The rear half of a robot's camera head is yours. It closes the head, and it is what people push when they shove the robot along: 150 N forward, on its rear wall.

Take the floor under the drive axle's middle as datum, +y to the rear. In front is a light ring that ends at y 29: 153 wide, 56 high, corners R27.5, centred at z 1172. Its spigot reaches 2 mm further and needs a 2.5 mm wall round it.

The head stands on a neck with a 38 mm square pad, y 38 to 76, z 1144 to 1147.5, already in place when your part comes on from behind. A steady plate has its rear face at y 33. Two 2.9 × 16 tapping screws, heads 5.5 mm, pass it at x ±54, z 1172, and pull the head together from behind.

Leads need the middle free. Stay ahead of y 125. White, 200 a year.

This is a hollow cap with deep screw wells. At 200 a year no mould pays, so I print it in PA12 and sand and paint it.

It starts flush with the ring at y 29 and ends at y 102. The corners tighten from R27.5 to R20, and the rear edge is rounded R5. The wall is 2.5 mm, as the spigot asks.

Two wells of 11 mm run from the rear wall to the steady plate. The screws drop in through 7.5 mm bores and clamp a 4 mm floor, which leaves 9 mm of thread beyond the 3 mm plate. The wells are also struts: 150 N on their two rings, 102 mm², is 1.5 MPa. A push midway between them has to bend the thin rear wall first. I take a strip of it 60 mm wide, resting on the top and bottom walls 51 mm apart: 150 × 51 / 4 = 1910 N mm on 60 × 2.5² / 6 = 62.5 mm³ is 31 MPa. Printed PA12 breaks at about 48 MPa, so the wall holds, but it can give up to 3 mm under the hand.

The underside has a slot 38.5 mm wide, open to the front, so the cap slides over the neck's pad. It ends 0.3 mm behind the pad, which takes the push if the steady plate gives.

The model, in CadQuery:

```python
"""Head back."""

import cadquery as cq

SIDES = (1, -1)
SEAM_Y = 57
BOSS_FLOOR = 4
HEAD, HEAD_Z, HEAD_R, HEAD_BACK_R, HEAD_WALL = (153, 56), 1172, 27.5, 20, 2.5
RING_Y1 = 29
HEAD_Y1 = 102
NECK_PAD = 38
MOUNT_T = 3
MOUNT_Y = 30
HEAD_SCREW_X = 54
HEAD_LOW = HEAD_Z - HEAD[1] / 2


def across(y):
    """The plane across the robot at y, centred on the head; it faces the front."""
    return cq.Workplane("XZ", origin=(0, y, HEAD_Z))


def head_section(inset, r=HEAD_R):
    return cq.Sketch().rect(HEAD[0] - 2 * inset, HEAD[1] - 2 * inset).vertices().fillet(r - inset)


def head_back_body(inset):
    depth = HEAD_Y1 - inset - RING_Y1
    return (
        across(RING_Y1)
        .placeSketch(
            head_section(inset),
            head_section(inset, HEAD_BACK_R).moved(cq.Location(cq.Vector(0, 0, -depth))),
        )
        .loft()
        .faces(">Y")
        .edges()
        .fillet(5 - inset)
    )


seat = MOUNT_Y + MOUNT_T
screws = [(s * HEAD_SCREW_X, 0) for s in SIDES]

back = head_back_body(0).cut(head_back_body(HEAD_WALL))

# slides onto the neck's pad
back = back.cut(
    cq.Workplane("XY")
    .box(NECK_PAD + 0.5, HEAD_Y1, 3 * HEAD_WALL)
    .translate((0, SEAM_Y + NECK_PAD / 2 + 0.3 - HEAD_Y1 / 2, HEAD_LOW))
)

# screw wells
back = (
    back.union(across(seat).pushPoints(screws).circle(5.5).extrude(-(HEAD_Y1 - seat - 1)))
    .cut(across(seat).pushPoints(screws).circle(1.7).extrude(5, both=True))
    .cut(across(seat + BOSS_FLOOR).pushPoints(screws).circle(3.75).extrude(-HEAD_Y1))
)

result = back
```
